A laboratory stirrer stands on a painted steel base. Glass beakers are set down on it and slid about, and the paint alone would soon scratch. This part is the surface they stand on.

- The base's flat top is 192 × 307 mm. Origin at its centre, y towards the back.
- A column rises at y = 140, through a hexagon nut 18 mm across flats that sits on the base.
- The supplied beaker is 133 mm across, centred at y = −5; other flat vessels are up to 170 mm across.
- A full beaker weighs about 2.5 kg and is slid out to the front.
- Spills of water, ethanol and detergent; wiped clean daily.
- No screw heads or raised edges in the vessel's way.
- 3,000 a year.

The surface has to resist sliding glass and spilt solvent while the base beneath carries the weight. So it can be thin: 0.8 mm stainless 304, bonded flat to the base. Bonding leaves the face free of screws.

At 176 × 260 mm it takes a 170 mm vessel and leaves 8 mm of the base's flat top showing on each side. It is centred 10 mm in front of the base's centre, so its rear edge lies at y = 120, about 10 mm clear of the column nut's corners.

The corners are rounded, 4 mm at the front and 22 mm at the rear, so that no sharp point lifts or catches a cloth. The outline has no holes or bends. A laser cuts it straight from sheet, with no tool to pay for. But the laser leaves the edge square and sharp, and it stands 0.8 mm above the base, where it can cut a hand that wipes along it. So the sheet is deburred all round and its upper edge broken by 0.2 mm before it is bonded.

The part in FreeCAD (millimetres):

```python
"""Top sheet. Origin at the centre of its underside, which lies at y = -10 on the base's top."""

import math

import FreeCAD as App
import Part
from FreeCAD import Vector

SHEET_W = 176
SHEET_L = 260
SHEET_T = 0.8
SHEET_FRONT_R, SHEET_REAR_R = 4, 22
EDGE_BREAK = 0.2  # on the upper edge, where hands wipe; deburr the lower edge too


def plate_outline(width, length, front_r, rear_r):
    x, y = width / 2, length / 2

    def corner(cx, cy, r, start):
        a = math.radians(start)
        points = [
            Vector(cx + r * math.cos(a + t), cy + r * math.sin(a + t), 0)
            for t in (0, math.pi / 4, math.pi / 2)
        ]
        return points

    corners = [
        corner(x - front_r, -y + front_r, front_r, 270),
        corner(x - rear_r, y - rear_r, rear_r, 0),
        corner(-x + rear_r, y - rear_r, rear_r, 90),
        corner(-x + front_r, -y + front_r, front_r, 180),
    ]
    edges = []
    for i, points in enumerate(corners):
        edges.append(Part.LineSegment(corners[i - 1][-1], points[0]).toShape())
        edges.append(Part.Arc(*points).toShape())
    return Part.Face(Part.Wire(edges))


sheet = plate_outline(SHEET_W, SHEET_L, SHEET_FRONT_R, SHEET_REAR_R).extrude(
    Vector(0, 0, SHEET_T)
)

upper_edges = [e for e in sheet.Edges if e.BoundBox.ZMin > SHEET_T / 2]
sheet = sheet.makeChamfer(EDGE_BREAK, upper_edges)

result = sheet
Part.show(result)
```
